In a small toy gearbox this gear takes the drive round the corner from a motor to a train of spur gears, slowing it by 30:9; it turns at 2,400 rpm with up to 4.6 mN·m, and 100,000 are needed a year, two per toy. It runs on a fixed 2 mm pin, and distances along the pin count from the toy's middle plane, beyond which its mirror twin sits: the motor's 9-tooth pinion (module 0.5, 20°, shift +0.3) crosses the pin's line at right angles at 7.5 mm and extends from 5.6 to 10.6 mm off the axis, and the driven 30-tooth gear (shift −0.3) lies between 6.5 and 9 mm, its axis 10 mm away. A 5.4 mm seat at 12.3 mm limits it outward, in a round pocket 19 mm across, into which the driven gear's 2 mm pin reaches, to 9 mm from this gear's axis.

Shafts that cross at right angles call for face teeth on one end and a spur pinion below them. I mould both as one piece of acetal, which runs well on a steel pin.

Thirty face teeth give the reduction. Each takes its shape from the rack that rolls with the motor's pinion, drawn at the tooth's two ends and joined by straight lines. This works only in a narrow band. Inside 7.05 mm the pinion has no true flank to roll on, and at 8.6 mm the tips have shrunk to 0.23 mm. So the teeth run from 7.2 to 8.6 mm, on a disc 1.5 mm thick. Only their inner end is the true rack. At the outer end its root would be 1.84 mm wide on a pitch of 1.80 mm, so I hold it to 1.5 mm, which leaves each flank there 0.17 mm lean at the root, and 0.13 mm as deep as the pinion's tips reach. Below the tips the pinion therefore bears near the inner end, with at most 4.6 / 7.2 = 0.64 N.

The 10-tooth pinion has a shift of +0.3, to suit its mate at 10 mm, and leaves nearly 1 mm of wall over the bore. A hub runs on to 0.1 mm from the middle plane, where it meets its twin. The 2.1 mm bore is plain for 4 mm at the outer end and then widens slightly, so the long core pin lets go.

The model, in FreeCAD:

```python
"""Crown gear."""

import math
import FreeCAD as App
import Part
from FreeCAD import Vector

DRAFT, LEAST_DRAFT = 0.7, 0.55
MODULE, PRESSURE, SHIFT, BACKLASH = 0.5, 20, 0.3, 0.05
MOTOR_TEETH = 9
CROWN_TEETH = 30
PINION_TEETH = 10
BORE = 2.1
HUB_D = 4


def polar(radius, angle):
    return Vector(radius * math.cos(math.radians(angle)), radius * math.sin(math.radians(angle)), 0)


HUB_X = 0.1
COMPOUND_X = (6.5, 9)
CROWN_X = (10.6, 12.1)
CROWN_R, CROWN_TIP = (7.2, 8.6), 1.95
MOTOR_FLATS = 15
MOTOR_X = MOTOR_FLATS / 2


def slope(angle):
    return math.tan(math.radians(angle))


def boss(d, root, tip, draft=DRAFT):
    """A round boss or core along z, d across at the tip and wider at the root."""
    radii = (d / 2 + abs(tip - root) * slope(draft), d / 2)[:: 1 if tip > root else -1]
    return Part.makeCone(*radii, abs(tip - root), Vector(0, 0, min(root, tip)))


def half_tooth(count, shift, radius):
    """Half the angle that an involute tooth takes up at a radius."""
    pitch, involute = MODULE * count / 2, lambda a: math.tan(a) - a
    base = pitch * math.cos(math.radians(PRESSURE))
    thickness = MODULE * (math.pi / 2 + 2 * shift * slope(PRESSURE)) - BACKLASH
    return math.degrees(thickness / 2 / pitch + involute(math.radians(PRESSURE)) - involute(math.acos(min(base / radius, 1))))


def teeth(count, shift, z):
    """The outline of a spur gear at the height z, with a tooth on +x."""
    pitch = MODULE * count / 2
    root, tip = pitch - MODULE * (1.25 - shift), pitch + MODULE * (1 + shift) - (0.07 if shift > 0 else 0)
    start = max(root, pitch * math.cos(math.radians(PRESSURE)))
    flank = lambda tooth, hand, radius: polar(radius, 360 * tooth / count + hand * half_tooth(count, shift, radius))
    edges = []
    for tooth in range(count):
        for hand in (-1, 1):
            edges.append(Part.Arc(*[flank(tooth, hand, r) for r in (start, (start + tip) / 2, tip)]).toShape())
            if start > root:
                edges.append(Part.makeLine(flank(tooth, hand, root), flank(tooth, hand, start)))
        edges += [Part.makeLine(flank(tooth, -1, tip), flank(tooth, 1, tip)), Part.makeLine(flank(tooth, 1, root), flank(tooth + 1, -1, root))]
    return Part.Face(Part.Wire(Part.sortEdges(edges)[0])).translated(Vector(0, 0, z))


def gear(count, shift, start, end):
    return teeth(count, shift, start).extrude(Vector(0, 0, end - start))


def bore(shape, d, start, end, land):
    """A bore with a lead-in at its end. Beyond a plain land from there, it widens by the draft."""
    shape = shape.cut(Part.makeCylinder(d / 2, end - start, Vector(0, 0, start)))
    shape = shape.cut(boss(d, start, end - land, LEAST_DRAFT))
    return shape.cut(Part.makeCone(d / 2, d / 2 + 0.2, 0.3, Vector(0, 0, end - 0.3)))


def crown_tooth():
    """The rack tooth that runs with the motor's pinion, drawn at both ends and ruled between. Its root is held to 1.5 wide, which leaves the outer flank lean."""
    base = MODULE * MOTOR_TEETH / 2 * math.cos(math.radians(PRESSURE))
    tip, root = MOTOR_X + CROWN_TIP, CROWN_X[0]
    ends = []
    for radius in CROWN_R:
        rolling = radius * MOTOR_TEETH / CROWN_TEETH
        half = rolling * math.radians(180 / MOTOR_TEETH - half_tooth(MOTOR_TEETH, SHIFT, rolling)) - BACKLASH
        width = lambda z: half + (z - MOTOR_X - rolling) * math.tan(math.acos(base / rolling))
        at_tip, at_root = width(tip), min(width(root), 0.75)
        points = [(-at_tip, tip), (at_tip, tip), (at_root, root), (-at_root, root), (-at_tip, tip)]
        ends.append(Part.makePolygon([Vector(radius, y, z) for y, z in points]))
    return Part.makeLoft(ends, True, True)


tooth = crown_tooth()
crown = Part.makeCylinder(CROWN_R[1] + 0.1, CROWN_X[1] - CROWN_X[0], Vector(0, 0, CROWN_X[0]))
crown = crown.multiFuse([tooth.rotated(Vector(0, 0, 0), Vector(0, 0, 1), 360 * i / CROWN_TEETH) for i in range(CROWN_TEETH)])
crown = crown.fuse(gear(PINION_TEETH, SHIFT, COMPOUND_X[0] - 0.3, CROWN_X[0]))
crown = crown.fuse(boss(HUB_D - 0.2, COMPOUND_X[0] - 0.3, HUB_X)).removeSplitter()
crown = bore(crown, BORE, HUB_X, CROWN_X[1], land=4)

result = crown
Part.show(result)
```
